Inside a circuit breaker, a flat bar slides sideways to release the closing or the opening latch. Two equal studs on a steel plate carry it and stop its travel. Distances count from the plate's front face.

- Plate: 4 mm thick, with 8.2 mm holes. An M8 lock nut, 9.2 mm high, goes on behind.
- Carried on each stud: a fixed strip of 2 mm, the 4 mm bar, and another fixed strip of 2 mm, together from 12.8 to 21.2 mm with their play. The strips have 10.3 mm holes, the bar a slot 10.2 mm wide.
- The bar slides 8.9 mm each way, until its slots meet the studs.
- Worst load: 1,200 N along the bar, 17 mm from the plate, on one stud. It comes from a full pull on the outside lever.
- The bar must come off for service.
- Greased, −40 to 40 °C, 10,000 operations.
- 2,400 studs a year.

Each stud is a slide pin and an end stop in one, and the stop decides its shape. 1,200 N at 17 mm is 20 N m, which would bend a bare M8 thread. So the stud is turned from 14 mm hexagon bar, and the hexagon stays on as a broad foot, clamped against the plate by the nut. Over its half width of 7 mm, 2.9 kN of clamping force balances the load. The hexagon also takes the spanner.

It is 12.6 mm high, and so holds the pack at its distance with 0.2 mm of play. Beyond it the pin is 9.94 mm across, to let the bar slide. Where it leaves the hexagon, 1,200 N at 4.4 mm gives about 55 N/mm², which C45 bears easily.

A groove of 8 mm near the tip takes a spring clip, so the bar comes off without tools on the nut. The M8 thread is 15 mm long: 4 mm for the plate, 9.2 mm for the nut, and a little to spare. Zinc keeps off rust.

The part in build123d (millimetres):

```python
"""Guide stud. Carries the release bar between its two keepers."""

import math
from build123d import *

RUN = 0.06
END_PLAY = 0.2
LEAD_IN = 0.5
PLATE_T = 4
PLATE_IN = 35
PLATE_OUT = PLATE_IN + PLATE_T
PIN_D = 10
CLIP_BORE = 8
CLIP_T = 1
PIN_TIP = 2.5
STRAP_T = 4
RATCHET_Y = -54
KEEPER_T = 2
KEEPER_YS = (RATCHET_Y + END_PLAY + KEEPER_T, RATCHET_Y - STRAP_T - END_PLAY)
STUD_THREAD = 8
STUD_THREAD_REACH = 15
STUD_HEX = 14


def corners_of(sketch, points):
    return [vertex for vertex in sketch.vertices() if any(math.dist((vertex.X, vertex.Y), point) < 0.001 for point in points)]


def outline(*corners, plane=Plane.XY):
    """A face through the corners; a third number rounds that corner."""
    with BuildSketch(plane) as sketch:
        Polygon(*[corner[:2] for corner in corners], align=None)
        for radius in sorted({corner[2] for corner in corners if len(corner) > 2}):
            fillet(corners_of(sketch, [corner[:2] for corner in corners if corner[2:] == (radius,)]), radius)
    return sketch.sketch


def profile(*corners):
    """Half a section, as (radius, z), to revolve about z."""
    return outline(*corners, plane=Plane.XZ)


def stepped(start, *steps):
    """Half section of a shaft from z = start; each step is (diameter, z of its end), and may add a radius for its corners. Both ends are chamfered."""
    corners, z = [], start
    for d, end, *radius in steps:
        corners += [(d / 2, z, *radius), (d / 2, end, *radius)]
        z = end
    first, last = corners[0][0], corners[-1][0]
    return profile((0, start), (first - LEAD_IN, start), (first, start + LEAD_IN), *corners[1:-1],
                   (last, z - LEAD_IN), (last - LEAD_IN, z), (0, z))


def clipped(d, z):
    """The last steps of a pin that carries its load up to z: the groove of an E-clip DIN 6799 8, and the tip."""
    return (d, z + END_PLAY), (CLIP_BORE, z + END_PLAY + CLIP_T + 0.05), (d, z + END_PLAY + PIN_TIP)


def hexagon(flats):
    with BuildSketch() as sketch:
        RegularPolygon(flats / 2, 6, major_radius=False)
    return sketch.sketch


seat_y = KEEPER_YS[0]
grip = KEEPER_YS[0] - KEEPER_YS[1] + KEEPER_T

seat = -seat_y - PLATE_OUT - END_PLAY
with BuildPart() as pivot:
    revolve(stepped(-STUD_THREAD_REACH, (STUD_THREAD, 0), *clipped(PIN_D - RUN, seat + END_PLAY + grip)), Axis.Z)
    extrude(hexagon(STUD_HEX), seat)

result = pivot.part
```
